The pinion of a vehicle's turntable is walled in on three sides but open on top. We need a lid over it, 2,000 a year, removable for service.

Datum: turntable axis on the yoke's top face, y toward the pinion.
- Pinion: axis at y = 175, radius 27, top at z = 89. A 22 mm washer on it turns and reaches z = 93.
- Ring gear: radius 152, top at z = 88.
- Turning plate: radius 190, underside at z = 95.
- Guard walls: outer side faces at x = ±71.5, rear face at y = 208, top at z = 91. Beyond x = ±62, from y = 148 on, the top is cut down to z = 89 to make room for a lid's bends.
- Behind the side walls are M4 threads at y = 164 and 186, z = 51; the walls have holes there.
- Everything rises through an opening in the vehicle's cover that ends at x = ±80 and y = 216.

There is no load beyond a hand's push.

Only 4 mm lie between the guard's top and the turning plate, so the lid has to be thin sheet. At 1.5 mm it rests on the guard's rear wall and leaves 2.5 mm to the plate above and 2 mm to the pinion below.

It is 5052, laser cut, with both sides bent down over the guard's walls to z = 43. There it shares the guard's four M4 screws and needs no threads of its own. Over the sides it is 146 wide. With button heads that comes to about 150, inside the 160 mm opening.

The front edge reaches in under the turning plate to y = 154, 2 mm beyond the ring gear, so little is left to poke into. The washer stands higher than the lid and turns in a 25 mm hole, with 1.5 mm all round. Black powder coating finishes it.

The part in CadQuery (millimetres):

```python
"""Guard lid. It lies on the guard's back wall, over the pinion, and shares the guard's four screws.
Here z counts from the floor with the lift down: the yoke's top face is at z = 155."""

import cadquery as cq

CLEAR = {3: 3.4, 4: 4.5, 5: 5.5, 6: 6.6, 8: 9}
BOTH = (1, -1)
MODULE = 2
PINION_TEETH = 25
RING_TEETH = 150
TURN_PINION_Y = MODULE * (PINION_TEETH + RING_TEETH) / 2
BRACKET = (140, 60, 62)
GUARD_T = 1.5
GUARD_Z = (160, 246)
GUARD_SCREW_Z = 206
GUARD_SCREW_Y = 11
GUARD_BACK = TURN_PINION_Y + BRACKET[1] / 2 + 2 * GUARD_T
LID_Y, LID_FOOT_Z, LID_HOLE_D = 154, 198, 25  # the guard's lid reaches in under the turning plate; the pinion's washer turns in its hole


def mirrored(points):
    """The points of a symmetrical line, from its half on the +x side."""
    return [*points, *((-x, y) for x, y in reversed(points))]


def guard_screws():
    return [(TURN_PINION_Y + j * GUARD_SCREW_Y, GUARD_SCREW_Z) for j in BOTH]


inside = BRACKET[0] / 2 + GUARD_T
outside = inside + GUARD_T
inner = mirrored([(inside, LID_FOOT_Z), (inside, GUARD_Z[1])])
outer = mirrored([(outside, LID_FOOT_Z), (outside, GUARD_Z[1] + GUARD_T)])

# a folded sheet with an inner radius of one thickness
lid = (
    cq.Workplane("XZ", origin=(0, GUARD_BACK, 0))
    .polyline([*outer, *reversed(inner)])
    .close()
    .extrude(GUARD_BACK - LID_Y)
    .edges("|Y and >>Z[-2]")
    .fillet(GUARD_T)
    .edges("|Y and >Z")
    .fillet(2 * GUARD_T)
)

pinion_hole = (
    cq.Workplane("XY", origin=(0, TURN_PINION_Y, GUARD_Z[1] - GUARD_T))
    .circle(LID_HOLE_D / 2)
    .extrude(3 * GUARD_T)
)
screw_holes = (
    cq.Workplane("YZ")
    .pushPoints(guard_screws())
    .circle(CLEAR[4] / 2)
    .extrude(outside + GUARD_T, both=True)
)

result = lid.cut(pinion_hole).cut(screw_holes)
```
